This part sits on a small gear motor's shaft and drives a pinion by friction, so that it slips at about 0.4 N m when the joint is forced; behind the 3:1 gears that is about 1.25 N m at the joint. Distances are from the motor's face.

- Shaft: 4 mm, ends at 12. Its flat, 1.5 from the axis, starts at 4.
- Steel pinion: bore 10, from 5.8 to 13.8. It must run true and be gripped on both faces.
- On its outer face lies a 2 mm plate that must turn with this part; its hole is 8.2 with flats 6.7 apart.
- Then come a spring (14 outside, 10 inside, 13.5 long, 157 N), a 1.6 mm washer and a 0.7 mm retaining clip for a 6 mm groove.
- Two motor screws, 17 apart, have 5.6 mm heads that end at 3.9. They must be reachable without a puller.
- 9,000 a year.

The pinion rubs here, so the hub is brass against steel, turned from bar.

A 16 mm flange forms the inner friction face. Its back lies at 4.3, just clear of the screw heads. The seat for the pinion is 9.9 across and ends at 13.3, 0.5 short of the pinion's outer face, so the plate always presses on the pinion and never on the hub. Behind it a 7.9 barrel with flats 6.5 apart turns the plate and carries the spring. The clip's groove leaves a wall of 0.9 round the bore: 157 N on 14 mm² is 11 MPa.

A D-shaped bore takes the torque. Its coned mouth seats where the shaft's flat begins, which sets the pinion's place without measuring. An M3 set screw at 9.5 holds the hub. It lies under the pinion: once clip, spring and pinion are off, it can be loosened, the hub slides off too and the motor's screws are free.

The model, in CadQuery:

```python
"""Clutch hub. Its mouth seats where the flat of the motor's shaft begins. A set screw holds it, so that it comes off to free the motor's screws."""

import math
import cadquery as cq

THICK_SHEET = 2
CLIP_T, CLIP_GROOVE = 0.7, 6  # DIN 6799
GEAR_W = 8
PINION_OUT = 5.8
CLUTCH_D, CLUTCH_FLANGE, CLUTCH_NOSE, CLUTCH_BARREL, CLUTCH_FLATS, CLUTCH_BORE = 16, 1.5, 3.7, 7.9, 6.5, 4.2
SPRING_FITTED = 13.5
PINION_SEAT = 9.9
HUB_SET_Z = 9.5
WASHER_T, SMALL_SHAFT_END = 1.6, 12
HUB_D, HUB_FLAT, HUB_SOCKET_END = 4.06, 1.53, SMALL_SHAFT_END + 1  # slides onto a 4 mm D shaft
SPRING_Z = PINION_OUT + GEAR_W + THICK_SHEET
CLUTCH_CLIP_Z = SPRING_Z + SPRING_FITTED + WASHER_T
CLUTCH_END = CLUTCH_CLIP_Z + 2.6
SIDES = (1, -1)  # toward +y and -y


def slope(angle):
    return math.tan(math.radians(angle))


def d_bore(d, flat, z0, z1):
    """A hole along z with a flat toward +y."""
    x = math.sqrt((d / 2) ** 2 - flat**2)
    return (
        cq.Workplane("XY", origin=(0, 0, z0))
        .moveTo(x, flat)
        .threePointArc((0, -d / 2), (-x, flat))
        .close()
        .extrude(z1 - z0)
    )


def turned(*corners):
    """A solid of revolution about z from the corners (r, z) of its section."""
    return cq.Workplane("XZ").polyline(corners).close().revolve(360, (0, 0, 0), (0, 1, 0))


def clip_groove(z0, z1):
    return cq.Workplane("XY", origin=(0, 0, z0)).circle(5).circle(CLIP_GROOVE / 2).extrude(z1 - z0)


HUB_GROOVE, HUB_FLATS_Z, HUB_MOUTH = (CLUTCH_CLIP_Z - 0.1, CLUTCH_CLIP_Z + CLIP_T), PINION_OUT + GEAR_W - 0.5, 4.6
HUB_PROFILE = [(3, CLUTCH_NOSE), (3.6, PINION_OUT - CLUTCH_FLANGE), (CLUTCH_D / 2, PINION_OUT - CLUTCH_FLANGE), (CLUTCH_D / 2, PINION_OUT), (PINION_SEAT / 2, PINION_OUT), (PINION_SEAT / 2, HUB_FLATS_Z - 0.3), (PINION_SEAT / 2 - 0.3, HUB_FLATS_Z),
               (CLUTCH_BARREL / 2, HUB_FLATS_Z), (CLUTCH_BARREL / 2, CLUTCH_END - 0.4), (CLUTCH_BARREL / 2 - 0.4, CLUTCH_END)]

r = CLUTCH_BORE / 2
hub = turned((0, CLUTCH_NOSE + HUB_MOUTH / 2), (HUB_MOUTH / 2, CLUTCH_NOSE), *HUB_PROFILE, (r, CLUTCH_END), (r, HUB_SOCKET_END), (0, HUB_SOCKET_END - r * slope(31)))

set_screw = cq.Workplane("XZ", origin=(0, 0, HUB_SET_Z)).circle(3 / 2).extrude(-PINION_SEAT)
flats = (
    cq.Workplane("XY", origin=(0, 0, HUB_FLATS_Z))
    .pushPoints([(0, side * (CLUTCH_FLATS / 2 + 5)) for side in SIDES])
    .rect(40, 10)
    .extrude(CLUTCH_END - HUB_FLATS_Z)
)

result = (
    hub.cut(d_bore(HUB_D, HUB_FLAT, CLUTCH_NOSE, HUB_SOCKET_END))
    .cut(clip_groove(*HUB_GROOVE))
    .cut(set_screw)
    .cut(flats)
)
```
